At the top of a survey boat's outboard leg, the motor cable ends in a sealed panel socket, and this piece holds the socket in the leg. The leg is an aluminium tube, 24.94 mm outside, with a bore of 20 mm for its top 8 mm. The socket has an M16x1.5 thread, 8 mm long, under a flange of 26 mm, and the cable below it is brought up through the leg. The piece must not turn when the socket is tightened with 2 N m, nor come out when the plug is pulled off. It stands in sun and salt spray, and 40 are needed a year.

The tube's bore is too wide for the socket's M16 thread, so I make a threaded bush with a rim, turned from 6061-T6 bar.

The plug is 20.06 mm across and 6 mm deep, and presses into the 20 mm bore. It is knurled, because the socket's 2 N m is a force of 200 N at its 10 mm radius, and a smooth press fit of 0.06 mm might slip. A short taper at its end starts it straight.

The rim is 30 mm across and 2 mm thick. It stops on the end of the tube and gives the socket's 26 mm flange a full face to seal on. Rim and plug together are 8 mm high, so the whole of the socket's thread is used. About 2 mm of wall remains outside the M16 thread, and the tube supports it from outside. Powder coating keeps the salt off the rim.

The model, in CadQuery:

```python
"""Leg cap. Its plug is knurled, so that it holds while the socket is tightened."""

import cadquery as cq

CAP_SEAT, CAP_DEPTH, CAP_RIM = 20, 6, 2
LEG_CAP = [(8, -CAP_DEPTH), (CAP_SEAT / 2 - 0.4, -CAP_DEPTH), (CAP_SEAT / 2 + 0.03, 1 - CAP_DEPTH), (CAP_SEAT / 2 + 0.03, 0), (15, 0), (15, CAP_RIM - 0.5), (14.5, CAP_RIM), (8, CAP_RIM)]

result = cq.Workplane("XZ").polyline(LEG_CAP).close().revolve(360, (0, 0), (0, 1))
```
